This floor of a wafer rinser's cabinet separates the wet chamber from the stand. 150 a year.

Datum: middle of the rear edge, on top of the stand; x across, y forward, mm.
- Stand: M8 screws from above at (±189.5, 55); M8 screws from below, reaching 16 in, at (±189.5, 345) and (±189.5, 469).
- Cabinet: slides on from the front, 406.3 inside, stiff at its welded front; ends at y = 530 in an upright lip, 6.35 thick. M4 side screws at y = 38 and 408, 9.5 up.
- On top: a steel plate carrying 300 N, M5 at (±190, 90) and (±190, 427); an earth wire passes at (-142, 95).
- Below: a welded plastic sump, 250 wide, y = 0 to 298, walls 6.35.
- A 41.3 drain hose falls from (0, 250), 25 up, to (-72, 0), 19 down.
- A 44 wide trough hangs to 10 up at y = 258, rising 10° forward to y = 369. The steel plate at its rear end, 50 wide, hangs to 2.4 up at y = 253.
- Door drips at y = 440 to 515 must reach the sump.

The floor needs water channels, threads and a weld to a plastic sump, so I rout it from one 19.05 mm polypropylene slab, from both faces. A drip tray cut into the solid has no seam to leak.

The drip well's floor falls from 15 mm above the underside at its two ends to 12 in the middle, where the gutter crosses it. Gutter and relief under the trough share one sloping floor, which falls from 11.7 mm at the front to 8 at the through-cut for the hose, which opens into the sump. That cut is 46 mm wide at the rear edge for the 41.3 mm hose.

All these floors fall by 1 in 60. Water stands about 4 mm deep on polypropylene before it spreads, so a level well would keep some 0.1 litre of drips from the sump. With 3 mm of fall, water 4 mm deep at the well's ends would be 7 mm deep in the middle, more than the plastic holds, so it runs on. Drops and small puddles still cling.

Two grooves underneath, 1.7 mm deep, locate the sump's side walls for welding. The rear M8 screws sit in 17.5 mm recesses that leave 7.4 mm under their washers, so the heads stay below the steel plate. The front M8 and the plate's M5 are tapped through the slab, and the cabinet's M4 threads run 12 mm into the edges.

From y = 420 to 440 each side tapers in by 1 mm. This leads the cabinet on and clears its stiff front.

CAD program (build123d, mm):

```python
"""Base."""

from functools import cache
from build123d import *

SHEET = 6.35
SLAB = 19.05
CLEAR = {3: 3.4, 4: 4.5, 5: 5.5, 6: 6.6, 8: 9}
PROFILE = 40
WIDTH = 419
POST_X = (WIDTH - PROFILE) / 2
TONGUE = 1.5
GROOVE_PLAY = 0.2
INSIDE_W = WIDTH - 2 * SHEET
PEDESTAL_BOLT_Y = (345, 469)
BOLT_GRIP = 7.4
BOLT_RECESS = 17.5
EDGE_TAP = 12
DEPTH = 530
BASE_BOLT_Y, TROUGH_RELIEF = 55, (60, 115, 8, 0, 327)
# The floors fall by 1 in 60, as level polypropylene holds water 4 mm deep. Their lines run on past the pockets: x and z in the well, y and z in gutter and relief
DRIP_WELL, WELL_FLOOR = (360, 78, 8, 0, 477), [(-240, 16), (0, 12), (240, 16)]  # the drip tray is routed in the solid base, so it has no seam
GUTTER, GUTTER_FLOOR, SUMP_TONGUE = (16, 140, 6, 0, 440), [(228, 7), (528, 12)], 240  # the gutter drains the drip tray into the sump
BASE_PLAY, BASE_TAPER_Y, BASE_CORNER = 1, (420, 440), 6  # the base's nose leads the cabinet on, and clears its stiff welded front
SUMP_W = 250
SUMP_DEPTH = 298
NOTCH_X = -72
NOTCH_W = 46
SIDE_SCREW_Y = (38, 408)
PLATE_SCREWS = [(x, y) for x in (-190, 190) for y in (90, 427)]
BOND_WAY = (-142, 95)
X, Y, Z = Vector(1, 0, 0), Vector(0, 1, 0), Vector(0, 0, 1)
ON_FLOOR = (Align.CENTER, Align.CENTER, Align.MIN)


def both_sides(points):
    """The right half of an outline, completed by its mirror image."""
    return [*points, *[(-p[0], *p[1:]) for p in reversed(points)]]


def outline(points):
    """A polygon through (x, y), or (x, y, corner radius)."""
    with BuildSketch() as sketch:
        Polygon(*[p[:2] for p in points], align=None)
        for p in points:
            if len(p) > 2:
                fillet(sketch.vertices().sort_by_distance((p[0], p[1], 0))[0], p[2])
    return sketch.sketch


def prism(points, start, end, axis="Z", mode=Mode.ADD):
    """An outline on the other two axes (X: y, z; Y: x, z; Z: x, y), extruded from start to end."""
    plane, way = {"X": (Plane.YZ, X), "Y": (Plane.XZ, Y), "Z": (Plane.XY, Z)}[axis]
    extrude(Pos(way * start) * (plane * outline(points)), end - start, dir=way, mode=mode)


def facing(at, way, across=None):
    return Plane(Vector(at), x_dir=across, z_dir=way).location


def boss(places, way, d, length, mode=Mode.ADD):
    with Locations(*[facing(p, way) for p in places]):
        Cylinder(d / 2, length, align=ON_FLOOR, mode=mode)


def drill(places, way, d, depth):
    boss(places, way, d, depth, Mode.SUBTRACT)


def at_z(points, z):
    return [(p[0], p[1], z) for p in points]


def rounded(width, height, r, x=0.0, y=0.0):
    return [(x + i * width / 2, y + j * height / 2, r) for i, j in ((1, 1), (-1, 1), (-1, -1), (1, -1))]


def grooves(plane, places, length, thickness, turn):
    """For the tongues of panels of this thickness."""
    with BuildSketch(plane, mode=Mode.PRIVATE) as sketch:
        with Locations(*places):
            SlotCenterToCenter(length, thickness + GROOVE_PLAY, rotation=turn)
    extrude(sketch.sketch, TONGUE + GROOVE_PLAY, mode=Mode.SUBTRACT)


def falling_pockets(pockets, floor, axis):
    """Cuts pockets from the top down to one falling floor, whose line lies across the axis."""
    with BuildPart(mode=Mode.PRIVATE) as room:
        for pocket in pockets:
            prism(rounded(*pocket), 0, SLAB)
        prism([*floor, (floor[-1][0], 2 * SLAB), (floor[0][0], 2 * SLAB)], -DEPTH, DEPTH, axis, Mode.INTERSECT)
    add(room.part, mode=Mode.SUBTRACT)


@cache
def make_base():
    half, left, right = INSIDE_W / 2, NOTCH_X - NOTCH_W / 2, NOTCH_X + NOTCH_W / 2
    with BuildPart() as part:
        prism(both_sides([(half, 0), (half, BASE_TAPER_Y[0]), (half - BASE_PLAY, BASE_TAPER_Y[1]), (half - BASE_PLAY, DEPTH - SHEET - BASE_PLAY, BASE_CORNER)]), 0, SLAB)
        # The way for the drain tube, open to the sump
        prism([(left, -1), (right, -1), (right, 30, 8), (35, 150, 8), (35, SUMP_DEPTH - 10, 8), (-45, SUMP_DEPTH - 10, 8), (left, 110, 8)], 0, SLAB, mode=Mode.SUBTRACT)
        falling_pockets([TROUGH_RELIEF, GUTTER], GUTTER_FLOOR, "X")
        falling_pockets([DRIP_WELL], WELL_FLOOR, "Y")
        grooves(Plane.XY, [(s * (SUMP_W - SHEET) / 2, SUMP_DEPTH / 2) for s in (-1, 1)], SUMP_TONGUE, SHEET, 90)
        bolts = [(s * POST_X, BASE_BOLT_Y, SLAB) for s in (-1, 1)]
        drill(bolts, -Z, CLEAR[8], SLAB)
        drill(bolts, -Z, BOLT_RECESS, SLAB - BOLT_GRIP)
        drill([(s * POST_X, y, 0) for s in (-1, 1) for y in PEDESTAL_BOLT_Y], Z, 8, SLAB)
        drill(at_z(PLATE_SCREWS, 0), Z, 5, SLAB)
        drill([(*BOND_WAY, 0)], Z, CLEAR[8], SLAB)
        for s in (-1, 1):
            drill([(s * INSIDE_W / 2, y, SLAB / 2) for y in SIDE_SCREW_Y], X * -s, 4, EDGE_TAP)
    return part.part


result = make_base()
```
